A painting robot's shoulder motor sticks out of its iron turret and has to be enclosed, with its plugs, in purged air. Datum: the motor's axis and the turret's flat joint face; angles from straight forward, upwards.

- Motor: 190 mm long from the face; flange 180 mm square, its corners cut to 228 mm diameter, at 67.5° and every 90° from there; 100 mm across at its end.
- Plugs and cables leave towards 202.5°. They come through a 78 mm hole in the turret, 175 mm from the axis. The motor's sockets are 95, 135 and 172.5 mm from the face, and 93, 79 and 54 mm from the axis.
- M6 threads: six at 117 mm radius, from −90° to 135° in 45° steps; four at 90 mm radius round a point 136 mm out at 202.5°, at 134.5°, 179.5°, 225.5° and 270.5°.
- Gasket: 0.8 mm when squeezed.
- Pressure inside up to 25 mbar; overspray and solvent outside.
- Removed for motor service.
- 300 a year.

Pressure pushes this cover off with only about 180 N (2,500 Pa on 0.072 m²), so tightness and room decide its shape. It is too deep and uneven for bent sheet, and 300 a year suits a sand pattern. I choose A356 with 6 mm walls (5.3 mm round the screw flutes) and at least 1.2° draft.

A 254 mm drum covers the motor and blends into a 200 mm lobe over the plugs. The drum ends 201 mm from the turret's face, which leaves 5 mm inside beyond the motor. The lobe can stop at 172 mm, as the furthest plug has some 60 mm inside the drum for its cable to turn down.

At each screw a flute runs down the side to a 14 mm thick lug. The M6 × 25 screws therefore stay short, and a straight key reaches them. The drum's flutes fall 22.5° or more from the motor's corners, where there is room for them to cut inwards.

The end is bevelled and slightly crowned. Only the joint face, holes and screw seats are machined.

The part in FreeCAD (millimetres):

```python
"""Shoulder drum, drawn in its place on the turret: x forward, z up.

The motor's axis runs along y through x = 300, z = 550; the turret's joint face is at y = 184.
"""

import math
import FreeCAD as App
import Part
from FreeCAD import Vector

CLEAR = {6: 6.6}  # ISO 273, medium


def polar(radius, angle, about=(0, 0)):
    return about[0] + radius * math.cos(math.radians(angle)), about[1] + radius * math.sin(math.radians(angle))


def disc(d, about=(0, 0)):
    return [(*about, d / 2)]


def grown(corners, by):
    return [(u, v, r + by) for u, v, r in corners]


SHOULDER_AT = (300, 550)
STOCK = 3  # on cast faces that are machined
DRAFT = math.tan(math.radians(1.2))
COVER_WALL = 6
GASKET_GAP = 0.8
SPOT = 2  # depth of a spot face

DRUM_Y = 184
DRUM_END = 385
LOBE_END = 356
DRUM_D, DRUM_BEVEL, LOBE_D, LOBE_ANGLE = 254, 22, 200, 202.5
DRUM_FLAT, DRUM_CROWN = 164, 5
DRUM_FLANGE = 14
LOBE_AT = polar(136, LOBE_ANGLE, SHOULDER_AT)
CHEEK = disc(DRUM_D, SHOULDER_AT) + disc(LOBE_D, LOBE_AT)
DRUM_FLUTES = [(SHOULDER_AT, 117, a) for a in range(-90, 136, 45)] + [(LOBE_AT, 90, LOBE_ANGLE + a) for a in (-68, -23, 23, 68)]
DRUM_SCREWS = [polar(r, a, about) for about, r, a in DRUM_FLUTES]


def arcs(corners):
    """Start, middle and end of the arc at each corner (u, v, radius), anticlockwise."""
    normals = []
    for (u0, v0, r0), (u1, v1, r1) in zip(corners, corners[1:] + corners[:1]):
        normals.append(math.degrees(math.atan2(v1 - v0, u1 - u0) - math.acos((r0 - r1) / math.hypot(u1 - u0, v1 - v0))))
    found = []
    for k, (u, v, r) in enumerate(corners):
        sweep = (normals[k] - normals[k - 1]) % 360
        found.append([Vector(*polar(r, normals[k - 1] + sweep * part, (u, v)), 0) for part in (0, 0.5, 1)])
    return found


def sketch(at, corners):
    """A wire of arcs and their tangents, across the y axis."""
    if len(corners) == 1:
        u, v, r = corners[0]
        edges = [Part.Circle(Vector(u, v, 0), Vector(0, 0, 1), r).toShape()]
    else:
        bends, edges = arcs(corners), []
        for bend, following in zip(bends, bends[1:] + bends[:1]):
            edges += [Part.Arc(*bend).toShape(), Part.LineSegment(bend[2], following[0]).toShape()]
    wire = Part.Wire(edges)
    wire.Placement = App.Placement(Vector(0, at, 0), App.Rotation(Vector(1, 0, 0), 90))
    return wire


def blend(rows):
    return Part.makeLoft([sketch(at, corners) for at, corners in rows], True, True)


def drafted(start, end, corners):
    """A cut that widens toward its end."""
    return blend([(start, corners), (end, grown(corners, abs(end - start) * DRAFT))])


def edges_at(shape, *levels):
    """The edges that lie wholly at one of the levels."""
    return [e for e in shape.Edges if any(all(abs(v.Y - at) < 0.01 for v in e.Vertexes) for at in levels)]


def flute(at, angle, r):
    """The recess round a cover screw, open toward angle."""
    return [(*polar(r - 8, angle, at), r), (*polar(r + 30, angle, at), r + 6)]


def drum_body(wall=0):
    face = DRUM_Y + GASKET_GAP
    start = face - STOCK - bool(wall)
    parts = []
    for corners, end in ((disc(DRUM_D, SHOULDER_AT), DRUM_END), (disc(DRUM_D - 3, SHOULDER_AT) + disc(LOBE_D, LOBE_AT), LOBE_END)):
        waist = -wall - (end - start) * DRAFT
        crown = DRUM_CROWN * (end == DRUM_END)
        shoulder, brow = end - crown - DRUM_BEVEL - wall / 2, end - crown - wall
        rows = [(start, grown(corners, -wall)), (shoulder, grown(corners, waist)), (brow, grown(corners, waist - DRUM_BEVEL + crown + wall / 2))]
        if crown:
            rows.append((end - wall, disc(DRUM_FLAT, SHOULDER_AT)))
        part = blend(rows)
        if crown:
            part = part.makeFillet(10, edges_at(part, shoulder, brow))
        parts.append(part)
    body = parts[0].fuse(parts[1]).removeSplitter()
    for about, r, angle in DRUM_FLUTES:
        recess = grown(flute(polar(r, angle, about), angle, 15), wall * 0.8)
        body = body.cut(drafted(start - 2 if wall else face + DRUM_FLANGE + SPOT, DRUM_END + 2, recess))
    return body.removeSplitter()


skin = drum_body()
room = drum_body(COVER_WALL)
piece = skin.cut(room)

# joint face
face = DRUM_Y + GASKET_GAP
tools = [Part.Face(sketch(face, grown(CHEEK, 60))).extrude(Vector(0, -6, 0))]
for x, z in DRUM_SCREWS:
    # cover screws
    tools.append(Part.makeCylinder(CLEAR[6] / 2, DRUM_FLANGE + SPOT, Vector(x, face, z), Vector(0, 1, 0)))
    # spot faces
    tools.append(Part.makeCylinder(14 / 2, 2 * SPOT, Vector(x, face + DRUM_FLANGE, z), Vector(0, 1, 0)))

result = piece.cut(tools).removeSplitter()
Part.show(result)
```
